- Carries the hand-turned worm of a dividing head and its hole plate. It must lower the worm 4 mm out of mesh, return it to the same backlash, and take up wear.
- Datum: housing face, outward positive, on the meshed worm's axis.
- Housing: 42 mm bore, its axis 3.46 mm beside and 2 mm below the worm's. An M6 bolt hole is level with the bore's axis, 28 mm from it, away from the worm.
- Hardened shaft: 17.96 mm journal, 25 mm thrust collar at −35, worm's middle at −57.
- Hole plate: bore 28, back at +32, 6 thick, three M4 screws on a 39 mm circle.
- Two marker arms fill +38 to +44. A spring clip (bore 24.3) holds them; its legs reach +45.8.
- Crank turns at +51.
- Thrust: 40 Nm / 0.030 m = 1,330 N.
- A 6 mm press-in oiler feeds the journal each shift.
- 600 a year.

One part has to be bearing, eccentric and plate carrier. Cast iron suits it: it is cast near to shape, then turned and milled, and the hardened shaft runs directly in it with oil.

- **Eccentric:** the 41.96 mm spigot and 70 mm flange are centred 4 mm from the shaft's bore. A 60° swing lowers the worm 2 × 4 × sin 30° = 4 mm.
- **Backlash:** the bolt clamps the flange through a curved slot. An M5 set screw in the flange meets the bolt and fixes the meshed position. The slot runs 6° further, which raises the worm another 0.35 mm for wear.
- **Bore:** the worm overhangs, so the 18 mm bore runs the full 84.5 mm.
- **Thrust:** the inner end takes 1,330 N on a ring of 18 to 25 mm, or 5.6 MPa.
- **Neck:** 48 mm across. It leaves 22 mm between flange and plate for bolt head and oiler.
- **Nose:** 27.96 mm, to centre the plate. Its clip groove starts 0.2 mm below the arms' top, so the clip always reaches them.

CAD program (OpenSCAD, mm):

```openscad
// Worm hub. z runs outward along the shaft's bore, with the housing face at z = SIDE (57).
// In mesh, -y points up, leaning 30 degrees towards the bolt.

$fn = 96;
eps = 0.01;

WIDTH = 114;
SIDE = WIDTH / 2;
OILER_D = 6;
OILER_FIT = 5.98;
OIL_WAY = 4;
SHAFT_D = 18;
// the eccentric swings this far each way, and further in to take up wear
THROW = 4;
SWING = 30;
TAKE_UP = 6;
HUB_D = 70;
HUB_FIT = 42;
HUB_IN = 22;
HUB_FLANGE = SIDE + 10;
HUB_SLOT_R = 28;
NECK_D = 48;
HUB_OILER = SIDE + 19;
// a set screw meets the hub's bolt and keeps the backlash as set
HUB_BOLT = 6;
MESH_SCREW = 5;
MESH_SCREW_L = 12;
PLATE_Y = 89;
PLATE_T = 6;
PLATE_BORE = 28;
PLATE_PCD = 39;
SECTOR_Y = PLATE_Y + PLATE_T;
LOWER_T = 4;
UPPER_T = 2;
CLIP_Y = SECTOR_Y + LOWER_T + UPPER_T;
CLIP_GROOVE = 24;
CLIP_SPACE = 1.8;
CRANK_Y = CLIP_Y + 7;
HUB_END = CRANK_Y - 1.5;
COARSE = 0.7;  // pitch of M4
TAP_DEPTH = 9;

spigot = PLATE_BORE - 0.04;

function polar(r, angle) = [r * cos(angle), r * sin(angle)];

// Revolves a half section about z. A corner is [diameter, z].
module turned(corners) {
    rotate_extrude()
        polygon([for (c = corners) [c[0] / 2, c[1]]]);
}

// A blind coarse thread, drilled three pitches deeper.
module tapped(size) {
    translate([0, 0, -TAP_DEPTH])
        cylinder(d = size, h = TAP_DEPTH + eps);
    translate([0, 0, -TAP_DEPTH - 3 * COARSE])
        cylinder(d = size - COARSE, h = TAP_DEPTH + 3 * COARSE + eps);
}

module oiler_seat(depth) {
    translate([0, 0, -depth])
        cylinder(d = OIL_WAY, h = depth + eps);
    translate([0, 0, -OILER_D - 1])
        cylinder(d = OILER_FIT, h = OILER_D + 1 + eps);
}

module hub_slot() {
    r = 6.6 / 2;
    from = -SWING - TAKE_UP;
    to = from + 2 * SWING + TAKE_UP - 0.6;
    n = 32;
    translate([THROW, 0])
        polygon(concat(
            [for (k = [0:n]) polar(HUB_SLOT_R + r, from + (to - from) * k / n)],
            [for (k = [1:n - 1]) polar(HUB_SLOT_R, to) + polar(r, to + 180 * k / n)],
            [for (k = [0:n]) polar(HUB_SLOT_R - r, to + (from - to) * k / n)],
            [for (k = [1:n - 1]) polar(HUB_SLOT_R, from) + polar(r, from + 180 + 180 * k / n)]
        ));
}

// The mouth of the mesh screw's hole, with the screw along +y.
module mesh_seat() {
    translate([THROW, 0, (SIDE + HUB_FLANGE) / 2])
        rotate([0, 0, -SWING])
            translate([HUB_SLOT_R, -HUB_BOLT / 2 - MESH_SCREW_L, 0])
                children();
}

// A step in the flange, square to the mesh screw.
module hub_notch() {
    translate([3, -10])
        offset(r = 3.5)
            square(20 - 2 * 3.5, center = true);
}

module eccentric() {
    turned([
        [0, HUB_IN],
        [HUB_FIT - 0.04 - 2, HUB_IN], [HUB_FIT - 0.04, HUB_IN + 1],
        [HUB_FIT - 0.04, SIDE],
        [HUB_D - 1, SIDE], [HUB_D, SIDE + 0.5],
        [HUB_D, HUB_FLANGE], [0, HUB_FLANGE]
    ]);
}

module hub() {
    difference() {
        union() {
            turned([
                [0, SIDE], [NECK_D, SIDE],
                [NECK_D, PLATE_Y - 0.5], [NECK_D - 1, PLATE_Y],
                [spigot, PLATE_Y], [spigot, CLIP_Y - 0.2],
                [CLIP_GROOVE, CLIP_Y - 0.2], [CLIP_GROOVE, CLIP_Y + CLIP_SPACE],
                [spigot, CLIP_Y + CLIP_SPACE],
                [spigot, HUB_END - 0.5], [spigot - 1, HUB_END],
                [0, HUB_END]
            ]);
            translate([THROW, 0, 0])
                eccentric();
        }

        translate([0, 0, HUB_IN - 1])
            cylinder(d = SHAFT_D, h = HUB_END - HUB_IN + 2);

        translate([0, 0, SIDE - eps])
            linear_extrude(HUB_FLANGE - SIDE + 2 * eps)
                hub_slot();

        mesh_seat() {
            linear_extrude(2 * (HUB_FLANGE - SIDE), center = true)
                hub_notch();
            translate([0, -eps, 0])
                rotate([-90, 0, 0])
                    cylinder(d = MESH_SCREW, h = MESH_SCREW_L + eps);
        }

        for (k = [0:2])
            rotate([0, 0, 120 * k])
                translate([PLATE_PCD / 2, 0, PLATE_Y])
                    tapped(4);

        translate([0, -NECK_D / 2, HUB_OILER])
            rotate([90, 0, 0])
                oiler_seat(NECK_D / 2);
    }
}

hub();
```
